- Carries the rear ends of three rods over a scoring table. Datum: cut plane x = 0, inner face y = 0 with y outward, table z = 0.
- Slide rod: 8 mm, axis at x = -16.5, z = 63, its end 5 mm behind the inner face, with an M4 thread in it.
- On the same axis, a 14 x 3 mm magnet lies flush in the outer face and must come out again.
- Left rod: in a bush 6.46 mm across and 8 mm long, axis x = -5.515, z = 20.2. The bush is turned to adjust, then locked.
- Right rod: lifts out upward from a nylon seat 7.5 mm wide and 11 mm long, round below, centred on x = 5.515, z = 20.5. A 4 mm peg, 2.3 mm long, follows it at z = 19.5.
- Two M4 screws rise 7.5 mm through the table at x = -19 and 7, y = 7.5.
- The table ends at y = 16.
- Loads: slide rod 100 N down, 50 N along y; lower rods 88 N sideways.
- 200 yearly.

The slide rod's joint sets the thickness. A 5 mm reamed seat, a 4.8 mm web for an M4 screw to clamp on, and a 5.2 mm recess for its head and the magnet add up to 15 mm, inside the 16 mm available. Strength is not the limit: 50 N at the rod bends the section above the foot by about 2 N m, some 2 MPa.

I mill it from 6061 and anodise it. The bores for all three rods open on the inner face, so one set-up keeps them in line.

The foot is 23.5 mm high. The nylon seat's slot breaks through its top, so the right rod can lift out. The bush has a 6.5 mm bore, 9 mm deep, and an M4 set screw from the left side locks it. A 2.5 mm hole, also from the left, reaches behind the magnet so that a pin can lever it out. The inside corner above the foot has a 6 mm radius for the cutter.

CAD program (build123d, mm):

```python
"""Rear upright."""

from math import radians, tan
from build123d import *

UPRIGHT_T = 15
UPRIGHT_H = 71
FOOT_H = 23.5
BACK_X, CROWN_X, TOE_X, SLOPE = -26.5, -8, 15, 10
CROWN_R, ROOT_R, UPRIGHT_CHAMFER = 7, 6, 2.5
BOLT_XS = (-19, 7)
BOLT_THREAD = 9
BOLT_DRILL = 12
M4 = 4
M4_CORE = 3.3
M4_CLEAR = 4.5
BUTTON_H = 2.2
ROD_D, ROD_X, ROD_H = 8, -16.5, 63
ROD_SEAT = 5
CAP_D = 14.2
CAP_T = 3
CAP_BORE = CAP_T + BUTTON_H  # the magnet lies on the screw's head, and its rim is bonded with silicone
PRY_D, PRY_Y = 2.5, 3.8  # a pin through the upright's left side levers the magnet out
HOLDER_T = 5
BAR_H = 20.5
SLEEVE_D = 6
HOLDER_PLAY = 0.03  # the cutter holder's play between the lower rods, set by turning the left rod's eccentric bush
BAR_X = (HOLDER_T + HOLDER_PLAY + SLEEVE_D) / 2
COLLAR_SEAT_D = 6.5
COLLAR_HOLE = 9
ECCENTRIC = 0.3
COLLAR_SCREW_Y = 4.5
COLLAR_SCREW_SUNK = 8
SEAT_W = 7.5
SEAT_L = 11
PEG_D, PEG_L, PEG_DROP = 4, 2.5, 1  # a peg in the slot's end holds the seat down


def upright_outline():
    root_x = CROWN_X + (UPRIGHT_H - FOOT_H) * tan(radians(SLOPE))
    toe, root, crown, back = (TOE_X, FOOT_H), (root_x, FOOT_H), (CROWN_X, UPRIGHT_H), (BACK_X, UPRIGHT_H)
    with BuildSketch() as outline:
        Polygon((BACK_X, 0), (TOE_X, 0), toe, root, crown, back, align=None)
        for corner, radius in ((root, ROOT_R), (crown, CROWN_R)):
            fillet(outline.vertices().sort_by_distance(corner)[0], radius)
        for corner in (toe, back):
            chamfer(outline.vertices().sort_by_distance(corner)[0], UPRIGHT_CHAMFER)
    return outline.sketch


def seat_slot():
    with BuildSketch() as slot:
        with Locations((BAR_X, BAR_H + SEAT_W / 2)):
            SlotCenterToCenter(SEAT_W, SEAT_W, rotation=90)
    return slot.sketch


side = 1

outline, slot, outward = upright_outline(), seat_slot(), (0, side, 0)
with BuildPart() as post:
    with BuildSketch(Plane.XZ):
        add(outline)
    extrude(amount=UPRIGHT_T, dir=outward)
    with BuildSketch(Plane.XZ):
        add(slot)
    extrude(amount=SEAT_L, dir=outward, mode=Mode.SUBTRACT)
    with Locations(Plane((BAR_X, 0, BAR_H - PEG_DROP), z_dir=outward)):
        Hole(PEG_D / 2, SEAT_L + PEG_L)
    with Locations(Plane((ROD_X, 0, ROD_H), z_dir=outward)):
        Hole(ROD_D / 2, ROD_SEAT)
    with Locations(Plane((-BAR_X, 0, BAR_H - ECCENTRIC), z_dir=outward)):
        Hole(COLLAR_SEAT_D / 2, COLLAR_HOLE)
    with Locations(Plane((BACK_X, side * COLLAR_SCREW_Y, BAR_H - ECCENTRIC), z_dir=(-1, 0, 0))):
        CounterBoreHole(M4 / 2, M4_CLEAR / 2, COLLAR_SCREW_SUNK, -BAR_X - BACK_X)
    with Locations(Plane((BACK_X, side * (UPRIGHT_T - PRY_Y), ROD_H), z_dir=(-1, 0, 0))):
        Hole(PRY_D / 2, ROD_X - BACK_X)
    with Locations(Plane((ROD_X, side * UPRIGHT_T, ROD_H), z_dir=outward)):
        CounterBoreHole(M4_CLEAR / 2, CAP_D / 2, CAP_BORE)
    with Locations(*[(x, side * UPRIGHT_T / 2) for x in BOLT_XS]):
        Hole(M4 / 2, BOLT_THREAD)
        Hole(M4_CORE / 2, BOLT_DRILL)

result = post.part
```
